We need the palm-side cover of a robot hand, 300 a year. It keeps fingers and dust off the drives. It is no part of the hand's structure, but a gripped object presses on its palm with up to 80 N, 20 N from each of four fingertips. Datum: centre of the wrist's mounting end, z to the fingertips, palm facing -y.

- Wrist plate: 68 × 41 oval, top at z = 20.
- Frame: sides at x = -39.85 and 33.35, front at y = -12.2, left side upright to z = 123. Rod nuts slide in an 18 mm high window across its front and come level with it, from z = 91 to 109 on the left, stepping down to 83 to 101 on the right. M1.6 threads in its sides at y = 5, z = 68.3 and 94.3, plus 109 (left) and 103 (right).
- Back shell: meets this one at y = -5.5 by the wrist and y = 5 above z = 57. Its own screws are at y = 5, z = 63.7 and 89.7.
- Thumb arm: 6.5 wide, z = 34.3 to 39.5, swings from 214° to 304° about (-18, -9).
- Bent fingers come down to z = 123.5, 119.5 and 115.5, stepping at x = -1 and 16.
- A bonded palm pad, 62 × 55 and 1 mm thick, stands 0.3 proud.

Outside limits: 90 wide, 50 thick.

As a cover that has only the grip on its palm to stand, this can be thin. I mill it from 6061-T6 and anodise it. The wall is 1.6 mm measured level, which comes to 1.1 mm through the steepest side of the heel. The hollow opens towards the seam, so a cutter reaches it from behind.

The outside starts as the wrist's oval and blends through a fuller heel into the flat palm. Its lower edge stands 0.1 mm off the wrist plate.

Six countersunk M1.6 screws hold it to the frame's sides. They lie on the seam line, so the edge swells round each one as an ear of 2.2 mm radius and gives way round the back shell's screws. Both shells then fix to the frame independently.

The thumb's slot is 6.4 mm high, which leaves 0.6 mm above and below the arm. It runs some 35 mm round the corner and the arm fills less than 10 mm of that, so bare it would keep a finger out but not dust. I therefore have two silicone lips, 0.5 mm thick, bonded to its outside above and below the slot. They meet at z = 36.9 and part for the arm. Beside it they gape over about their own length, 3 mm on each side, and a little dust can still pass there. The top rim steps down at 122, 118.2 and 114.5 mm, so bent fingers clear it by 1 mm or more. On the left the outside leans in by 0.16 mm at the rim, where the frame leaves 0.05 mm. An inside that leaned with it would foul the frame by 0.1 mm, so the inside runs upright at x = -39.9 up to the rim, which leaves the wall 1.4 mm thick there. The pad's recess is 0.7 mm deep: it locates the pad's edge and leaves 0.9 mm of wall on the flat palm and 0.75 mm on the heel's slope. Taken as a plate 73 mm wide, held only at its sides, the 0.9 mm sees 145 MPa from 80 N on a 20 mm patch, and 6061-T6 yields at 240 MPa.

It is strong enough, but held only there it would bend too far: 10 to 25 N would close the 0.2 mm behind it and press it onto the sliding rod nuts. So I leave bars inside it, 5 mm wide and 0.15 mm proud, where the frame's front stands above and below the nuts. They come to rest on the frame after 0.05 mm. Over the 18 mm between, 80 N then bends the wall by 0.1 mm, which keeps it 0.05 mm off the nuts.

The part in build123d (millimetres):

```python
"""Front shell."""

import math
from functools import cache
from build123d import *

ADD, CUT, KEEP = Mode.ADD, Mode.SUBTRACT, Mode.INTERSECT
X, Y, Z = Vector(1, 0, 0), Vector(0, 1, 0), Vector(0, 0, 1)
M16 = 1.6
M2 = 2
M25 = 2.5
CLEAR = {M16: 1.8, M2: 2.2, M25: 2.7}
SUNK_HEAD = {M16: 3, M2: 4.5, M25: 5.6}  # ISO 7046 and ISO 10642
PLATE_TOP = 20
WALL, SEAM_GAP = 1.6, 0.1
PALM_LEFT, PALM_RIGHT, PALM_FRONT, PALM_BACK = -41.5, 35, -14, 20.5
COLLAR = (-34, 34, -PALM_BACK, PALM_BACK, 14.5, 14.5, 5.5, 5.5)
PALM = (PALM_LEFT, PALM_RIGHT, PALM_FRONT, PALM_BACK, 5.5, 9, 0, 0)
HEEL_ROWS = [(41, *COLLAR), (44, -34.5, 34.6, -21.8, PALM_BACK, 13.3, 14, 5.6, 5),
             (48, -37, 35.8, -24.3, PALM_BACK, 10.5, 13, 6.5, 4), (52, -40.6, 36, -24, PALM_BACK, 9, 12, 6.5, 2.5),
             (57, PALM_LEFT, 35.3, -21, PALM_BACK, 7, 10, 4.7, 1), (61, PALM_LEFT, PALM_RIGHT, -18.5, PALM_BACK, 6, 9, 3.2, 0.4),
             (68, PALM_LEFT, PALM_RIGHT, -15.3, PALM_BACK, 5.5, 9, 1, 0.1), (76, *PALM)]
COWL_ROWS = [(116, *PALM), (124, -41.2, 34.7, PALM_FRONT, 19.3, 5.5, 9.5, 0, 0), (133, -40, 33.5, PALM_FRONT, 15, 5.5, 11, 0, 0)]
RIM_STEPS = [(-45, 122), (-1.8, 122, 2), (0.8, 118.2, 2), (14.4, 118.2, 2), (17, 114.5, 2), (40, 114.5)]
SEAM_Y, COLLAR_SEAM_Y, EAR_R, EAR_ROOT_R = 5, -5.5, 2.2, 1.6
FRONT_EARS = {PALM_LEFT: (68.3, 94.3, 109), PALM_RIGHT: (68.3, 94.3, 103)}  # heights of this shell's screws, by side
BACK_EARS = dict.fromkeys(FRONT_EARS, (63.7, 89.7))
SEAM_BENDS = [(COLLAR_SEAM_Y + 2, 35, -2), (-2, 39.5, 2), (3, 50, -3), (SEAM_Y - 3, 57, 3)]
SLOT_Z, SLOT_H, SLOT_END = 36.9, 6.4, -3.6  # two silicone lips, bonded outside, close the slot round the thumb's arm
PAD_OUTLINE = [(-34.7, 111.6, 8), (-34.7, 72.7, 7), (-7.5, 72.7, 7), (7.5, 56.4, 7), (27.3, 56.4, 8), (27.3, 111.6, 8)]
PAD_SUNK = 0.7
NUT_WINDOW_H, BAR_W, BAR_H = 18, 5, 0.15  # bars inside the palm rest on the frame above and below the nuts' window
BARS = [(-33, -5, 91), (3, 11.5, 87), (19.5, 26.5, 83)]  # x of the centres of their ends, and the window's foot at each of its steps


def outline(corners):
    """A polygon; a third number rounds that corner."""
    with BuildSketch(mode=Mode.PRIVATE) as sketch:
        points = [c[:2] for c in corners]
        turning = sum(a[0] * b[1] - a[1] * b[0] for a, b in zip(points, points[1:] + points[:1]))
        Polygon(*(points if turning > 0 else points[::-1]), align=None)
        for u, v, radius in (c for c in corners if len(c) == 3 and c[2]):
            fillet(sketch.vertices().sort_by_distance((u, v, 0))[0], radius)
    return sketch.sketch


def belt(circles):
    """Tangents and arcs, anticlockwise round points (u, v) and circles (u, v, r); a negative r is hollow."""
    circles = [(Vector(*c[:2]), c[2] if len(c) == 3 else 0) for c in circles]
    runs = []
    for (a, ra), (b, rb) in zip(circles, circles[1:] + circles[:1]):
        heading = math.atan2((b - a).Y, (b - a).X) - math.asin((rb - ra) / (b - a).length)
        out = Vector(math.sin(heading), -math.cos(heading))
        runs.append((a + out * ra, b + out * rb))
    with BuildSketch(mode=Mode.PRIVATE) as sketch:
        with BuildLine():
            for (start, end), (onward, _) in zip(runs, runs[1:] + runs[:1]):
                Line(start, end)
                if (onward - end).length > 1e-6:
                    TangentArc(end, onward, tangent=end - start)
        make_face()
    return sketch.sketch


def slot(a, b, width):
    return belt([(*a, width / 2), (*b, width / 2)])


def along_x(sketch, x0, x1, mode=ADD):
    """Extrudes a (y, z) sketch."""
    return extrude(Plane.YZ.offset(x0) * sketch, x1 - x0, dir=X, mode=mode)


def along_y(sketch, y0, y1, mode=ADD):
    """Extrudes an (x, z) sketch."""
    return extrude(Plane.XZ.offset(-y0) * sketch, y1 - y0, dir=Y, mode=mode)


def along_z(sketch, z0, z1, mode=ADD):
    """Extrudes an (x, y) sketch."""
    return extrude(Plane.XY.offset(z0) * sketch, z1 - z0, dir=Z, mode=mode)


def turned(profile, at=(0, 0, 0), way=Z, mode=ADD):
    """Revolves (radius, height) points about an axis."""
    revolve(Plane(at, z_dir=way).location * (Plane.XZ * outline(profile)), Axis(at, way), mode=mode)


def countersunk(at, way, size, depth, threaded=False):
    head, shank = SUNK_HEAD[size] / 2, (size if threaded else CLEAR[size]) / 2
    turned([(0, -0.5), (head + 0.5, -0.5), (shank, head - shank), (shank, depth), (0, depth)], at, way, CUT)


def palm_section(left, right, front, back, front_r, back_r, front_crown, back_crown, inset=0):
    """Two flat sides, a crowned front and back, and four corner arcs."""
    middle, half, ends = (left + right) / 2, (right - left) / 2 - inset, []
    with BuildSketch(mode=Mode.PRIVATE) as sketch:
        with BuildLine():
            for way, apex, r, crown in ((-1, front + inset, front_r - inset, front_crown), (1, back - inset, back_r - inset, back_crown)):
                y, turn = apex - way * (crown + r), 2 * math.atan2(crown, half - r)
                at = lambda side, angle: (middle + side * way * (half - r + r * math.sin(angle)), y + way * r * math.cos(angle))
                ThreePointArc(at(1, math.pi / 2), at(1, turn / 2 + math.pi / 4), at(1, turn))
                if crown:
                    ThreePointArc(at(1, turn), (middle, apex), at(-1, turn))
                else:
                    Line(at(1, turn), at(-1, turn))
                ThreePointArc(at(-1, turn), at(-1, turn / 2 + math.pi / 4), at(-1, math.pi / 2))
                ends += [at(1, math.pi / 2), at(-1, math.pi / 2)]
            Line(ends[1], ends[2])
            Line(ends[3], ends[0])
        make_face()
    return sketch.sketch


def even_rows(rows, count):
    """Rows at even heights, on curves that leave both ends upright and never overshoot."""
    rates = [[(v - u) / (b[0] - a[0]) for u, v in zip(a, b)] for a, b in zip(rows, rows[1:])]
    level = [0] * len(rows[0])
    slopes = [level, *([2 * p * q / (p + q) if p * q > 0 else 0 for p, q in zip(a, b)] for a, b in zip(rates, rates[1:])), level]
    for i in range(count):
        z = rows[0][0] + (rows[-1][0] - rows[0][0]) * i / (count - 1)
        k = max(j for j in range(len(rates)) if rows[j][0] <= z)
        h = rows[k + 1][0] - rows[k][0]
        t = (z - rows[k][0]) / h
        yield z, *[(1 + 2 * t) * (1 - t) ** 2 * a + t * (1 - t) ** 2 * h * p + t * t * (3 - 2 * t) * b + t * t * (t - 1) * h * q
                   for a, b, p, q in zip(rows[k], rows[k + 1], slopes[k], slopes[k + 1])][1:]


@cache
def palm_skin(inset=0):
    """Collar, heel, palm and knuckle cowl as one solid; with an inset, the room inside them."""
    with BuildPart(mode=Mode.PRIVATE) as skin:
        along_z(palm_section(*COLLAR, inset), PLATE_TOP + SEAM_GAP - inset, HEEL_ROWS[0][0])
        loft([Plane.XY.offset(z) * palm_section(*row, inset) for z, *row in even_rows(HEEL_ROWS, 29)])
        # the room inside runs upright past the rim, as the frame's sides do
        along_z(palm_section(*PALM, inset), HEEL_ROWS[-1][0], COWL_ROWS[1 if inset else 0][0])
        if not inset:
            loft([Plane.XY.offset(z) * palm_section(*row) for z, *row in COWL_ROWS])
    return skin.part


def before_seam(grow):
    """All that lies in front of the shells' seam, which winds round each screw to give it an ear."""
    root, reach = EAR_ROOT_R, 3.6
    with BuildPart(mode=Mode.PRIVATE) as half:
        for x, ears in FRONT_EARS.items():
            line = list(SEAM_BENDS)
            for z in ears:
                below = [b for b in BACK_EARS[x] if 0 < z - b < 5]
                line += [(SEAM_Y - root, below[0] - reach, root), (SEAM_Y, below[0], -EAR_R)] if below else [(SEAM_Y + root, z - reach, -root)]
                line += [(SEAM_Y, z, EAR_R), (SEAM_Y + root, z + reach, -root)]
            along_x(belt([(-40, 0), (COLLAR_SEAM_Y + grow, 0), *[(y, z, r + grow) for y, z, r in line], (SEAM_Y + grow, 140), (-40, 140)]), 0, 1.5 * x)
    return half.part


def shell_screws(ears):
    return [((x, SEAM_Y, z), way) for x, way in ((PALM_LEFT, X), (PALM_RIGHT, -X)) for z in ears[x]]


def pad_blank(grow):
    """All that lies before the floor of the palm pad's recess."""
    with BuildSketch(mode=Mode.PRIVATE) as shape:
        add(outline(PAD_OUTLINE))
        if grow:
            offset(amount=grow)
    with BuildPart(mode=Mode.PRIVATE) as blank:
        along_y(shape.sketch, -30, PALM_FRONT + 3)
        add(Pos(0, PAD_SUNK, 0) * palm_skin(), mode=CUT)
    return blank.part


with BuildPart() as shell:
    add(palm_skin())
    add(palm_skin(WALL), mode=CUT)
    add(before_seam(-SEAM_GAP / 2), mode=KEEP)
    along_y(outline([*RIM_STEPS, (40, 140), (-45, 140)]), -30, 30, CUT)
    along_y(slot((-45, SLOT_Z), (SLOT_END - SLOT_H / 2, SLOT_Z), SLOT_H), -30, 30, CUT)
    add(pad_blank(0.1), mode=CUT)
    for left, right, foot in BARS:
        for z in (foot - BAR_W / 2, foot + NUT_WINDOW_H + BAR_W / 2):
            along_y(slot((left, z), (right, z), BAR_W), PALM_FRONT + WALL - 0.5, PALM_FRONT + WALL + BAR_H)
    for at, way in shell_screws(FRONT_EARS):
        countersunk(at, way, M16, WALL + 0.2)

result = shell.part
```
